A small servo motor drives a robot's wrist through a toothed belt. It has to be mounted on a flat wall inside the forearm so that a fitter can set the belt's tension and lock it.

- Datum: the motor's shaft in its middle position; x along the belt.
- Motor: 40 mm square flange, 5 mm thick, with a pilot of 30 × 2.5 mm and four holes for M4 on a 46 mm circle. Its screws go in from the motor's side.
- The pulley, 25.6 mm across its flanges, is already on the shaft when the motor goes in.
- Wall: a 32 mm hole about the datum, through which the pulley reaches the belt on the far side, and four M4 threads at x ±11 mm, y ±26 mm, 6 mm deep. Screws enter from the motor's side, over washers of 9 mm.
- Shaft travel: at least ±2 mm along x.
- Belt pull on the shaft: about 50 N.
- Quantity: 40 a year.

With 50 N of belt pull, strength hardly matters; thread length and access do. The plate is 6 mm thick, so the motor's M4 screws get 5 mm of thread after its flange.

It measures 42 × 64 mm. The width puts the wall screws at y ±26 mm, beside the 40 mm motor. A 9 mm washer there still clears the motor's side by 1.5 mm, so a key reaches all four screws with the motor in place.

Those four holes are slots, 4.5 mm wide with 5 mm of travel along the belt. The fitter slides the plate by up to 2.5 mm each way, tensions the belt and tightens the screws.

The 30 mm hole in the middle centres the motor's pilot and also lets the 25.6 mm pulley through. Motor, plate and pulley go in as one unit.

Milled 6061-T6 suits it: outline, slots and pilot hole are cut in one setting.

CAD program (FreeCAD, mm):

```python
"""Small motor plate."""

import math
import FreeCAD as App
import Part
from FreeCAD import Vector

CLEARANCE = {3: 3.4, 4: 4.5, 5: 5.5}
LEAD_IN = 0.5
FRAME = {
    60: {"circle": 70, "screw": 5, "pilot_d": 50},
    40: {"circle": 46, "screw": 4, "pilot_d": 30},
}
SLOT_TRAVEL = 5  # for the belt's tension
PLATE_SIZE = {60: (62, 84, 6), 40: (42, 64, 6)}  # along the slots, across, thick
PLATE_SCREWS = {60: (40, 74), 40: (22, 52)}
PLATE_R = 8


def polar(radius, angle):
    return radius * math.cos(math.radians(angle)), radius * math.sin(math.radians(angle))


def bolt_circle(diameter, count, start=None):
    """Evenly spaced points, half a step off the X axis unless a start is given."""
    step = 360 / count
    return [polar(diameter / 2, (step / 2 if start is None else start) + k * step) for k in range(count)]


def corners(length, width):
    return [(x * length / 2, y * width / 2) for x, y in ((1, 1), (-1, 1), (-1, -1), (1, -1))]


def motor_holes(frame):
    return bolt_circle(FRAME[frame]["circle"], 4)


def slot(x, y, travel, diameter, depth):
    r = diameter / 2
    left, right = x - travel / 2, x + travel / 2
    wire = Part.Wire([
        Part.LineSegment(Vector(left, y - r, 0), Vector(right, y - r, 0)).toShape(),
        Part.Arc(Vector(right, y - r, 0), Vector(right + r, y, 0), Vector(right, y + r, 0)).toShape(),
        Part.LineSegment(Vector(right, y + r, 0), Vector(left, y + r, 0)).toShape(),
        Part.Arc(Vector(left, y + r, 0), Vector(left - r, y, 0), Vector(left, y - r, 0)).toShape(),
    ])
    return Part.Face(wire).extrude(Vector(0, 0, depth))


def bore(shape, places, diameter, depth):
    return shape.cut([Part.makeCylinder(diameter / 2, depth, Vector(x, y, 0)) for x, y in places])


def seat(shape, places, diameter, depth):
    """A bore that fits, with its lead-in."""
    shape = bore(shape, places, diameter, depth)
    return shape.cut([
        Part.makeCone(diameter / 2 + LEAD_IN, diameter / 2 - LEAD_IN, 2 * LEAD_IN, Vector(x, y, 0))
        for x, y in places
    ])


frame = 40
screws = corners(*PLATE_SCREWS[frame])

length, width, thick = PLATE_SIZE[frame]
plate = Part.makeBox(length, width, thick, Vector(-length / 2, -width / 2, 0))
upright = [e for e in plate.Edges if e.BoundBox.ZLength > thick / 2]
plate = plate.makeFillet(PLATE_R * frame / 60, upright)
plate = plate.cut([slot(x, y, SLOT_TRAVEL, CLEARANCE[4], thick) for x, y in screws])
plate = seat(plate, [(0, 0)], FRAME[frame]["pilot_d"], thick)
plate = bore(plate, motor_holes(frame), FRAME[frame]["screw"], thick)

result = plate
Part.show(result)
```
